Closes the rod end of a 40 mm air cylinder, guides the 16 mm rod and brakes its last travel. Datum: the mounting face, outward positive.

Barrel: face at -27, bore 40, M6 on a 38 square; screw heads 10 x 22.5 end at -0.5. Seal with an O-ring 36.5 x 2.

Mounting: boss 35 d11. Rod flats start at +21.4.

Bought: bush 16 x 20 x 16; rod seal 16 x 26 x 10.7, bead 27.6; floating cushion seal in a groove 28 x 7.2.

Piston: its 20 mm sleeve reaches -12; its buffer, 33.5 across, lands at -35.

One side, 27 from the axis: a G1/4 port, 12.5 of thread; beside it a braking needle in a 6 mm bore over a 2 mm seat, held by an 8 mm plug 6 deep.

Room 58 square. Dusty. 10 bar, 20 in braking. 20,000 a year.

At 20,000 a year a permanent die pays, and gravity casting keeps these thick sections sounder than pressure casting. A356 also takes a T6 treatment. The block is 55 mm square with 1 degree of draft and relieved sides.

An 8 mm spigot fills the barrel and gives the buffer its landing face at -35. Behind it a 22 mm pocket clears the sleeve and ends at the bush, 3 mm beyond the sleeve's reach. The bush sits against a shoulder, so air pressure can't push it out. The boss is 20 mm long, to house the rod seal and still stop short of the flats.

The screw counterbores leave 27 mm between them on the port side. Port and plug take 21.16, so they sit 5 and 8 mm either side of centre, with at least 1.5 mm of wall.

A 2 mm drilling from the spigot feeds the needle. Its 5 mm countersink reaches past the landed buffer's rim, so the buffer can't shut it off.

CAD program (CadQuery, mm):

```python
"""Front cap."""

from math import radians, tan
import cadquery as cq

BORE = 40
BOLT_SQUARE = 38
BOSS_D = 34.85
FRONT_BOSS = 20
DRILL_POINT, LEAD_ANGLE, EDGE = 140, 30, 0.5
CAP_W, CAP_L, CAP_R, DRAFT = 55, 27, 7.5, 1
PORT_FACE = 27
WAIST, RELIEF_W, RELIEF_R = 44, 22, 1
WEDGE_W, WEDGE_TIP_W, WEDGE_L, WEDGE_R = 10.6, 8.5, 25, 1
BOSS_FILLET, BOSS_CHAMFER = 0.2, 0.8  # the root stays inside the edge break of a mounting's 35 H11 bore
PORT_X, PORT_Z = 5, -15.5
PORT_D = 13.16
PORT_THREAD_L = 12.5
PORT_DRILL, PORT_DEPTH, PORT_TAPPED = 11.8, 22, PORT_THREAD_L + 3  # tapped deeper by the tap's lead
SPIGOT_D, SPIGOT_L, SPIGOT_LEAD = BORE - 0.05, 8, 1
SPIGOT_END = -CAP_L - SPIGOT_L
GLAND_D, GLAND_W, GLAND_Z = 36.8, 2.7, -CAP_L - 5.5  # O-ring groove
POCKET_D = 22
POCKET_MOUTH = 24
CUSHION_GROOVE_D, CUSHION_GROOVE_W, CUSHION_GROOVE_Z = 28, 7.2, SPIGOT_END + 2
BUSH_D, BUSH_L, BUSH_Z, THROAT_D = 20, 16, -9, 17
SEAL_D, SEAL_Z, SEAL_FLOOR, SEAL_LEAD = 26, 10, 9, 1  # the rod seal's seat, with room ahead of the lips
BEAD_D, BEAD_W, BEAD_Z = 27.6, 2, 15  # the rod seal's retaining groove
NEEDLE_X, NEEDLE_Z = -8, -19.5
RETAINER_D = 8
RETAINER_L = 6
VALVE_D, VALVE_DEPTH, SEAT_D, SEAT_DRILLED = 6, 15, 2, 22
BYPASS_D, BYPASS_Y, BYPASS_MOUTH = 2, 14, 5  # its countersink opens past the buffer's rim
BARREL_W = 54
SCREW_CLEAR = 6.6
HEAD_SUNK = 0.5
COUNTERBORE_D = 11
HEAD_L = 22.5
HEAD_Z = -HEAD_SUNK - HEAD_L


def point(d):
    """Length of a drill's point."""
    return d / 2 / tan(radians(DRILL_POINT / 2))


SPIGOT = [(SPIGOT_D - 2 * EDGE, SPIGOT_END), (SPIGOT_D, SPIGOT_END + SPIGOT_LEAD), (SPIGOT_D, -CAP_L)]
MOUTH = [(POCKET_MOUTH + EDGE, SPIGOT_END), (POCKET_MOUTH, SPIGOT_END + EDGE), (POCKET_MOUTH, CUSHION_GROOVE_Z + 1)]
BUSH_SEAT = [(BUSH_D + 2 * EDGE, BUSH_Z), (BUSH_D, BUSH_Z + 2 * EDGE), (BUSH_D, BUSH_Z + BUSH_L),
             (THROAT_D, BUSH_Z + BUSH_L), (THROAT_D, SEAL_Z + 1)]
SCREWS = [(x * BOLT_SQUARE / 2, y * BOLT_SQUARE / 2) for x, y in ((1, 1), (-1, 1), (-1, -1), (1, -1))]
PORT = cq.Location((PORT_X, PORT_FACE, PORT_Z), (-90, 0, 0))
VALVE = cq.Location((NEEDLE_X, PORT_FACE, NEEDLE_Z), (-90, 0, 0))
BYPASS = cq.Location((NEEDLE_X, BYPASS_Y, SPIGOT_END), (180, 0, 0))


def ring(section):
    """A closed section of (diameter, z), revolved."""
    return (
        cq.Workplane("XZ")
        .polyline([(d / 2, z) for d, z in section])
        .close()
        .revolve(360, (0, 0, 0), (0, 1, 0))
    )


def turned(contour):
    """All that lies between a contour and the axis."""
    return ring([(0, contour[0][1]), *contour, (0, contour[-1][1])])


def band(inner, outer, z, width):
    return ring([(inner, z), (outer, z), (outer, z + width), (inner, z + width)])


def drilled(d, depth):
    """A hole from z = 0 down, with the drill's point."""
    return ring([(0, 0), (d, 0), (d, -depth), (0, -depth - point(d))])


def lead_in(d, length):
    """The cone at the mouth of a bore, from z = 0 down."""
    return turned([(d + 2 * length * tan(radians(LEAD_ANGLE)), 0), (d, -length)])


def cap_block():
    """The cast block of both caps: four lugs, and a wedge rib in each relieved side."""
    relief_corners = cq.selectors.BoxSelector(
        (-WAIST / 2 - 1, -RELIEF_W / 2 - 1, -1), (WAIST / 2 + 1, RELIEF_W / 2 + 1, 1)
    )
    outline = (
        cq.Sketch()
        .rect(CAP_W, CAP_W)
        .vertices()
        .fillet(CAP_R)
        .reset()
        .push([(-CAP_W / 2, 0), (CAP_W / 2, 0)])
        .rect(CAP_W - WAIST, RELIEF_W, mode="s")
        .reset()
        .vertices(relief_corners)
        .fillet(RELIEF_R)
        .reset()
    )
    root = cq.Sketch().rect(BARREL_W, WEDGE_W).vertices().fillet(WEDGE_R).reset()
    tip = cq.Sketch().rect(WAIST - WEDGE_R, WEDGE_TIP_W).vertices().fillet(WEDGE_R).reset()
    block = (
        cq.Workplane("XY", origin=(0, 0, -CAP_L))
        .placeSketch(outline)
        .extrude(CAP_L, taper=DRAFT)
    )
    wedge = (
        cq.Workplane("XY", origin=(0, 0, -CAP_L))
        .placeSketch(root, tip.moved(cq.Location((0, 0, WEDGE_L))))
        .loft(ruled=True)
    )
    return block.union(wedge)


def cap(boss_l, floor):
    """What both caps share: boss, spigot, cushion pocket, screw holes, port and needle valve."""
    beyond_port_face = (
        cq.Workplane("XY")
        .box(2 * CAP_W, CAP_W, 2 * CAP_W, centered=(True, False, True))
        .translate((0, PORT_FACE, 0))
    )
    boss_root = cq.selectors.BoxSelector(
        (-BORE / 2, -BORE / 2, -EDGE), (BORE / 2, BORE / 2, EDGE), boundingbox=True
    )
    body = (
        cap_block()
        .cut(beyond_port_face)
        .union(turned([(BOSS_D - 2 * BOSS_CHAMFER, boss_l), (BOSS_D, boss_l - BOSS_CHAMFER), (BOSS_D, 0)]))
        .edges(boss_root)
        .fillet(BOSS_FILLET)
        .union(turned(SPIGOT))
        .cut(band(GLAND_D, BORE, GLAND_Z, GLAND_W))
        .cut(turned([(POCKET_D, SPIGOT_END), (POCKET_D, floor)]))
        .cut(turned(MOUTH))
        .cut(band(0, CUSHION_GROOVE_D, CUSHION_GROOVE_Z, CUSHION_GROOVE_W))
        .copyWorkplane(cq.Workplane("XY"))
        .pushPoints(SCREWS)
        .cboreHole(SCREW_CLEAR, COUNTERBORE_D, -HEAD_Z)
    )
    port = (
        drilled(PORT_DRILL, PORT_DEPTH)
        .union(turned([(PORT_D, 0), (PORT_D, -PORT_TAPPED)]))
        .union(lead_in(PORT_D, EDGE))
    )
    valve = (
        turned([(RETAINER_D, 0), (RETAINER_D, -RETAINER_L)])
        .union(drilled(VALVE_D, VALVE_DEPTH))
        .union(drilled(SEAT_D, SEAT_DRILLED))
        .union(lead_in(RETAINER_D, EDGE))
        .union(lead_in(VALVE_D, EDGE).translate((0, 0, -RETAINER_L)))
    )
    bypass = drilled(BYPASS_D, NEEDLE_Z - SPIGOT_END).union(
        turned([(BYPASS_MOUTH, 0), (BYPASS_D, -(BYPASS_MOUTH - BYPASS_D) / 2)])
    )
    return (
        body.cut(port.val().moved(PORT))
        .cut(valve.val().moved(VALVE))
        .cut(bypass.val().moved(BYPASS))
    )


result = (
    cap(FRONT_BOSS, BUSH_Z)
    .cut(turned(BUSH_SEAT))
    .cut(turned([(SEAL_D, FRONT_BOSS), (SEAL_D, SEAL_FLOOR)]))
    .cut(lead_in(SEAL_D, SEAL_LEAD).translate((0, 0, FRONT_BOSS)))
    .cut(lead_in(THROAT_D, SEAL_LEAD).translate((0, 0, SEAL_FLOOR)))
    .cut(band(0, BEAD_D, BEAD_Z, BEAD_W))
)
```
